A removable cover is wanted for the three cable clamps at one end of a 690 V switch. Both ends use the same piece, so 40,000 a year.

Heights are from the body's end wall, x from the middle pole, z forward from the body's joint.

- Clamps: at x = 0 and ±30, 19.8 mm wide, 19.3 mm high, z = -11.5 to 25.5. Their screws, at height 9.8, stand out to z = 30.5 and take a 6 mm hexagon key from the front.
- Body walls round the clamps: 86 mm wide, 9 mm high, z = -13 to 28.6, with slots 2.6 mm wide at x = ±15, open down to height 1.5 and closed in front of z = 26.6.
- Two T-hooks at x = ±15, ending at z = 31.7: neck 3 mm, head 6.2 mm wide from height 1.8 to 4.6.

Cables up to 95 mm², about 17 mm over the insulation, enter from the end at about z = 4. With them in, no finger may touch live metal. Stay within 25 mm high, since the switch may measure 125 mm overall and its body takes 75.

The cover must insulate, resist flame and flex when it is clipped on, so it is unfilled PA6 V0, injection moulded with 1.5 mm walls. It parts at the rim, and one slide forms the front face.

The inside of that face lies about 0.4 mm ahead of the open clamp screws. Its 8.5 mm holes pass the key but no finger. Lips beside each neck snap under the T-heads and overlap them by 0.7 mm in depth.

Each cable mouth narrows at 10° to about 18 x 21 mm, so it guides the conductor into the clamp. The mouths end 25 mm above the end wall. An empty mouth still admits a finger; the cable closes it.

Fins 1.5 mm thick enter the slots between the poles and lengthen the path over the surface. The side walls lap outside the body's walls for the same purpose.

The part in CadQuery (millimetres):

```python
"""Shroud. Stands on z = 0 with its front face at y = 0; the cables come from above.

z is the height over the body's end wall; y runs rearward, so the brief's z is 32.5 - y.
"""

import cadquery as cq
from math import radians, tan

DRAFT = 0.6
SLOPE = tan(radians(DRAFT))
HEIGHT = 75
OVERALL = 125
END = HEIGHT / 2
PITCH = 30
POLES = (-PITCH, 0, PITCH)
BETWEEN = (-PITCH / 2, PITCH / 2)
HOOK_W = 6.2
HOOK_NECK = 3
HOOK_UNDER = 1.9
POCKET_H = 9
POCKET_REAR = -13
POCKET_FRONT = 28.6
FIN_ROOT = 1.5
TERMINAL_Y = 47.3
CAGE_W = 19.8
SHROUD_FRONT, SHROUD_DEPTH, SHROUD_WALL, SHROUD_W, SHROUD_FACE_W = 32.5, 46.9, 1.5, 89.4, 85.2
SHROUD_H, HUMP_H, MOUTH_H = 17.7, 21.2, OVERALL / 2 - END
MOUTH_W, MOUTH_L, MOUTH_AT, KEY_HOLE, KEY_SPOT = 22, 25, 31, 8.5, 13.5
RECESS_W, RECESS_DEPTH, RECESS_SILL, RECESS_TOP = 9.3, 2, 6.3, 14.8


def level(z):
    return cq.Workplane("XY", origin=(0, 0, z))


def along_y(plane, y0, y1, width, centres=(0,)):
    """Rectangles from y0 to y1, one about each centre."""
    return plane.pushPoints([(x, (y0 + y1) / 2) for x in centres]).rect(width, y1 - y0)


def shroud_room():
    """The room for the three cages under a shroud."""
    roof, back = SHROUD_H - SHROUD_WALL, SHROUD_FRONT - POCKET_REAR + 0.2
    front_x, side_x = (SHROUD_FACE_W - 2.2) / 2, SHROUD_W / 2 - SHROUD_WALL
    room = (
        level(0)
        .polyline(
            [
                (-front_x, SHROUD_WALL),
                (front_x, SHROUD_WALL),
                (front_x, 2 * SHROUD_WALL),
                (side_x, 2 * SHROUD_WALL),
                (side_x, back),
                (-side_x, back),
                (-side_x, 2 * SHROUD_WALL),
                (-front_x, 2 * SHROUD_WALL),
            ]
        )
        .close()
        .extrude(roof, taper=DRAFT)
    )
    cages = along_y(
        level(roof), RECESS_DEPTH + SHROUD_WALL, back - roof * SLOPE, CAGE_W + 2, POLES
    ).extrude(HUMP_H - SHROUD_H, taper=DRAFT)
    return room.union(cages)


hump_edge = SHROUD_FACE_W / 2 - SHROUD_H * SLOPE
groove = PITCH / 2 + 1.5
humps = ((-hump_edge, -groove), (groove - PITCH, PITCH - groove), (groove, hump_edge))
roof = SHROUD_H - SHROUD_WALL

shroud = level(SHROUD_H)
for x0, x1 in humps:
    shroud = shroud.moveTo((x0 + x1) / 2, SHROUD_DEPTH / 2).rect(x1 - x0, SHROUD_DEPTH - 0.8)
shroud = shroud.extrude(HUMP_H - SHROUD_H, taper=DRAFT)
shroud = shroud.faces(">Z").edges("<Y").fillet(2.5)
shroud = shroud.faces(">Z").edges("|Y").fillet(0.7)

face_x, side_x, corner = SHROUD_FACE_W / 2, SHROUD_W / 2, 0.6
skirt = (
    level(0)
    .moveTo(-face_x, 0)
    .lineTo(face_x, 0)
    .lineTo(face_x, SHROUD_WALL)
    .lineTo(side_x - corner, SHROUD_WALL)
    .tangentArcPoint((corner, corner))
    .lineTo(side_x, SHROUD_DEPTH - corner)
    .tangentArcPoint((-corner, corner))
    .lineTo(corner - side_x, SHROUD_DEPTH)
    .tangentArcPoint((-corner, -corner))
    .lineTo(-side_x, SHROUD_WALL + corner)
    .tangentArcPoint((corner, -corner))
    .lineTo(-face_x, SHROUD_WALL)
    .close()
    .extrude(SHROUD_H, taper=DRAFT)
)
mouths = (
    level(HUMP_H)
    .pushPoints([(x, MOUTH_AT) for x in POLES])
    .rect(MOUTH_W - 2 * 1.2, MOUTH_L - 2 * 1.2)
    .offset2D(1.2)
    .extrude(MOUTH_H - HUMP_H, taper=DRAFT)
    .faces(">Z")
    .edges()
    .fillet(0.5)
)
shroud = shroud.union(skirt).union(mouths).cut(shroud_room())

# Cable funnels
funnels = (
    level(MOUTH_H)
    .pushPoints([(x, MOUTH_AT) for x in POLES])
    .rect(MOUTH_W - 2.2, MOUTH_L - 2.2)
    .extrude(HUMP_H - SHROUD_WALL - MOUTH_H, taper=10)
)
shroud = shroud.cut(funnels)

# Backs of the hook recesses, and fins between the poles
backs = along_y(
    level(roof), 1, RECESS_DEPTH + SHROUD_WALL, RECESS_W + 2 * SHROUD_WALL, BETWEEN
).extrude(RECESS_SILL - roof, taper=DRAFT)
shroud = shroud.union(backs)
for start, edge in ((RECESS_DEPTH + 1, POCKET_H + 0.3), (SHROUD_FRONT - POCKET_FRONT + 2.3, FIN_ROOT + 0.6)):
    fins = along_y(level(roof), start, SHROUD_DEPTH - 0.6, SHROUD_WALL, BETWEEN)
    shroud = shroud.union(fins.extrude(edge - roof, taper=DRAFT))

# Key holes, hook recesses, and the lips that snap under the hooks
key_holes = [(x, TERMINAL_Y - END) for x in POLES]
holes = cq.Workplane("XZ").pushPoints(key_holes).circle(KEY_HOLE / 2).extrude(-RECESS_DEPTH, taper=DRAFT)
recesses = along_y(cq.Workplane("XZ"), -1, RECESS_TOP, RECESS_W, BETWEEN).extrude(-RECESS_DEPTH, taper=DRAFT)
lip_x = (HOOK_NECK + HOOK_W) / 2
lips = (
    cq.Workplane("XZ", origin=(0, RECESS_DEPTH, 0))
    .pushPoints([(x + side, HOOK_UNDER / 2 - 0.1) for x in BETWEEN for side in (-lip_x, lip_x)])
    .rect(HOOK_W - 2 * 0.8, HOOK_UNDER - 2 * 0.8)
    .offset2D(0.8 + RECESS_DEPTH * SLOPE)
    .extrude(RECESS_DEPTH, taper=DRAFT)
)
spots = cq.Workplane("XZ").pushPoints(key_holes).circle(KEY_SPOT / 2).extrude(-0.25, taper=DRAFT)
shroud = shroud.cut(holes).cut(recesses.cut(lips)).cut(spots)

# Ledges on the side cheeks
ledge_x = (SHROUD_FACE_W + 1.6) / 2
ledges = along_y(
    cq.Workplane("XZ", origin=(0, SHROUD_WALL + 0.6, 0)), 1.8, 3.3, 2.4, (-ledge_x, ledge_x)
).extrude(1.7, taper=DRAFT)
shroud = shroud.union(ledges)

result = shroud
```
